Used oil collects in a shallow pan under a sewing machine's feed, and a pump in the next chamber sucks it back. We need the rigid pipe between them, 1,200 a year.

All in the plane y = 132 mm; x right, z up from the table. The wall between the chambers has a 4.1 mm hole at z 27, from x 119 to 142. Right of it, a hose of 3.5 mm bore needs 7 mm of pipe to grip. The pan's floor is at z 11 and flat up to x 73. A felt filter cap, 8 mm across, pushes 4 mm onto the pipe and stands 2 mm beyond its mouth. Flow is about 3 ml/s. The pipe is glued in the wall and goes in from the left.

With one end level and one pointing down, a single bend is enough. Drawn brass tube of 4 mm with a 0.5 mm wall bends easily, resists oil and fits the 4.1 hole with room for glue. The hose stretches over it.

The level leg runs at z 27 from x 152, 10 mm inside the chamber, to x 68. There the tube turns down, and the 8 mm filter stays on the flat of the floor. The mouth is at z 14, so the filter hangs 1 mm above the pan and leaves little oil behind.

The drop is only 13 mm. A bend radius of 8 mm, twice the tube's diameter, leaves 5 mm straight, and the filter needs 4. Through the 3 mm bore the oil moves at 3,000 / 7.1 = 0.4 m/s.

The part in CadQuery (millimetres):

```python
"""Pickup tube."""

import cadquery as cq

PICKUP = (132, 27)
PIPE_D = 4
PIPE_R = 8
PICKUP_X = (68, 152)
PICKUP_MOUTH = 14

PIPE_WALL = 0.5

# A tube, bent to a radius PIPE_R along a centre line, from the mouth up and along x
PICKUP_PATH = (
    cq.Workplane("XZ", origin=(0, PICKUP[0], 0))
    .moveTo(PICKUP_X[0], PICKUP_MOUTH)
    .lineTo(PICKUP_X[0], PICKUP[1] - PIPE_R)
    .tangentArcPoint((PICKUP_X[0] + PIPE_R, PICKUP[1]), relative=False)
    .lineTo(PICKUP_X[1], PICKUP[1])
)

result = (
    cq.Workplane("XY", origin=(PICKUP_X[0], PICKUP[0], PICKUP_MOUTH))
    .circle(PIPE_D / 2)
    .circle(PIPE_D / 2 - PIPE_WALL)
    .sweep(PICKUP_PATH)
)
```
